We need 44 supports for a laboratory frame of 80 mm square steel tube, 3 mm thick with corners rounded to 6 mm. Each carries the end of a horizontal rail at a post and must let the rail be unbolted; it stays on its post for good.

Datum: the post's face and the rail's underside. The rail's end stops 1 mm from the post. Two M10 bolts, 110 mm long, pass down through the rail, 55 mm from the post's face and 30 mm apart across the rail. Their nuts go underneath and need a spanner. The support should stay within the post's 80 mm width.

The worst rail carries a hanging robot and puts 1.5 kN on each end. Four of the supports join two beams instead, lying on their side. Indoors, painted with the frame.

With 44 to make, I want a shelf with two gussets that needs no welding of its own. A piece of 70 x 70 x 5 mm square tube gives exactly that when one end is sawn at 45°: the long wall is the shelf and the two side walls become triangular gussets. It is S235, so it welds to the post.

The shelf is 85 mm long, which leaves 30 mm beyond the bolts. The opposite wall keeps 15 mm at its outer face. At 70 mm wide, the bracket leaves 5 mm of post on each side for the weld. That strip is the post's rounded corner, which falls away 1.5 mm in the first 3 mm, so the weld's throat is thin there. With 1.5 mm of throat along the 54 mm of flat side, the two side welds still see less than 60 MPa, which S235 bears easily. Weld the sides and the bottom only: the rail's end starts 1 mm from the post, and a bead on top of the shelf would lift it. Two 11 mm holes take the bolts; the nuts' corners stay almost 6 mm clear of the gussets, and the mitre leaves them open to a spanner.

At the weld, 1.5 kN x 55 mm bends two gussets 70 mm deep and 5 thick at about 10 MPa. Tumbling takes off the burrs before welding.

The model, in build123d:

```python
"""Frame bracket. A mitred end of square tube: a shelf along x, on which a rail is bolted, and two triangular gussets toward +y, which points down from the rail's underside at y = 0. Its end at x = 0 is welded."""

import math
from build123d import *

BRACKET, BRACKET_WIDTH, BRACKET_MITRE = 85, 70, 45
BRACKET_WALL, BRACKET_CORNER = 5, 8
FRAME_BOLT = 10
FRAME_BOLT_AT = 55
FRAME_BOLT_PITCH = 30
CLEARANCE = {3: 3.4, 4: 4.5, 5: 5.5, 6: 6.6, 8: 9, 10: 11, 12: 13.5}


def sin(degrees):
    return math.sin(math.radians(degrees))


def cos(degrees):
    return math.cos(math.radians(degrees))


def polar(radius, angle, across=0):
    return radius * cos(angle) - across * sin(angle), radius * sin(angle) + across * cos(angle)


with BuildPart() as part:
    with BuildSketch(Plane.YZ):
        with Locations((BRACKET_WIDTH / 2, 0)):
            RectangleRounded(BRACKET_WIDTH, BRACKET_WIDTH, BRACKET_CORNER)
            RectangleRounded(BRACKET_WIDTH - 2 * BRACKET_WALL, BRACKET_WIDTH - 2 * BRACKET_WALL, BRACKET_CORNER - BRACKET_WALL, mode=Mode.SUBTRACT)
    extrude(amount=BRACKET)
    split(bisect_by=Plane((BRACKET, 0, 0), z_dir=(*polar(1, BRACKET_MITRE), 0)), keep=Keep.BOTTOM)
    with Locations(*[Location((FRAME_BOLT_AT, 0, way * FRAME_BOLT_PITCH / 2), (90, 0, 0)) for way in (1, -1)]):
        Hole(CLEARANCE[FRAME_BOLT] / 2)

result = part.part
```
